An equipment cabinet on the end of a driverless truck's body needs a removable cover round its three open sides.

The origin is on the deck, at the truck's back plane and the body's end wall. The cabinet is 540 mm long forwards and 460 mm out from the wall.
- A fixed rim above has its underside at 793.6 mm and outer corners of 40 mm radius. The cover should be flush with it.
- Posts at both ends have M6 threads 15 and 400 mm out, 120 and 670 mm up. Their faces lie 1.9 mm inside the cabinet's length.

On the outer side, distances forwards and up:
- Stop button, 22 mm stem: 290, 737.
- Rating plate, two M5 screws 210 mm apart, centred at 285, 573.
- Air opening of at least 2,200 mm², low down.

It gets rain and the odd knock. Forty a year.

One sheet bent round two corners closes all three sides without a joint at the corners for rain to enter. DC01, 1.9 mm thick, fills the step between posts and rim exactly, bends cleanly and takes paint.

The sheet is cut flat by laser with every hole in it. The 40 mm corners are then rolled, which needs no special press tool and gives the panel stiffness against knocks.

The cover is 791.6 mm high, so about 1 mm stays free at deck and rim, and another 1 mm at the wall. A little rain can still enter by these gaps. The cover can be drawn straight off sideways.

Eight M6 screws hold it through 7.5 mm holes, since the posts are welded and may stand slightly off. The button's hole is 22.5 mm and the rating plate's are 5.5 mm. A slot 160 × 16 mm, 60 mm above the deck, gives 2,500 mm² for air.

CAD program (build123d, mm):

```python
"""Near cover. x = 0 is the truck's back plane, with forwards to -x; y = 0 is the body's end wall, with outwards to -y; z = 0 is the floor, 620 below the deck."""

from build123d import *

T2 = 1.9
T6 = 6.35
CLEAR = {3: 3.4, 4: 4.5, 5: 5.5, 6: 6.6, 8: 9, 10: 11, 12: 13.5, 16: 17.5, 20: 22, 22: 22.5}
COVER_HOLE = 7.5  # M6 through a cover into a weldment
HALF = 1300
DECK = 620
SPLIT = 840
BODY_X = -540
SHOULDER = 1420
CORNER_R = 40
CABINET_W, RIM_Z = HALF - SPLIT, SHOULDER - T6
STUD_Y = (15, 400)
STUD_SCREW_Z = (120, 670)
STOP_BUTTON = (-290, 1357)
KEY_SWITCH = (-180, STOP_BUTTON[1])  # only for the cover at the body's other end (side = 1); not cut here
RATING_PLATE, RATING_SCREWS = (-285, 1193), [(-105, 0), (105, 0)]
AIR_SLOT = (-145, 680)
ADD, CUT = Mode.ADD, Mode.SUBTRACT
UP = (0, 0, 1)
FORE = (-1, 0, 0)


def about(centre, points):
    return [(centre[0] + x, centre[1] + y) for x, y in points]


def polygon(corners, ease=fillet):
    """A sketch through corners (x, y) or (x, y, size); size rounds or chamfers that corner."""
    points = [c[:2] for c in corners]
    area = sum(a[0] * b[1] - b[0] * a[1] for a, b in zip(points, points[1:] + points[:1]))
    with BuildSketch() as sketch:
        Polygon(*(points if area > 0 else points[::-1]), align=None)
        for x, y, size in (c for c in corners if len(c) > 2):
            ease(sketch.vertices().sort_by_distance((x, y, 0))[0], size)
    return sketch.sketch


def outline(*corners, mode=ADD):
    add(polygon(corners), mode=mode)


def holes(d, points, mode=CUT):
    with Locations(*points):
        Circle(d / 2, mode=mode)


def boss(d, length, points=((0, 0, 0),), way=UP, mode=ADD):
    with Locations(*(Location(Plane(origin=p, z_dir=way)) for p in points)):
        Cylinder(d / 2, length, align=(Align.CENTER, Align.CENTER, Align.MIN), mode=mode)


def drill(d, depth, points=((0, 0, 0),), way=UP):
    boss(d, depth, points, way, CUT)


side = -1

out, skin, r = side * CABINET_W, side * (CABINET_W - T2), CORNER_R - T2
with BuildPart() as part:
    with BuildSketch(Plane.XY.offset(DECK + 1)):
        outline((0, side), (0, out, CORNER_R), (BODY_X, out, CORNER_R), (BODY_X, side), (BODY_X + T2, side), (BODY_X + T2, skin, r), (-T2, skin, r), (-T2, side))
    extrude(amount=RIM_Z - DECK - 2)
    with BuildSketch(Plane.XZ.offset(-out)):
        holes(CLEAR[22], [STOP_BUTTON], ADD)
        with Locations(AIR_SLOT):
            SlotOverall(160, 16)
        if side < 0:
            holes(CLEAR[5], about(RATING_PLATE, RATING_SCREWS), ADD)
        else:
            holes(CLEAR[22], [KEY_SWITCH], ADD)
    extrude(amount=T2, both=True, mode=CUT)
    drill(COVER_HOLE, -BODY_X, [(0, side * y, DECK + z) for y in STUD_Y for z in STUD_SCREW_Z], FORE)

result = part.part
```
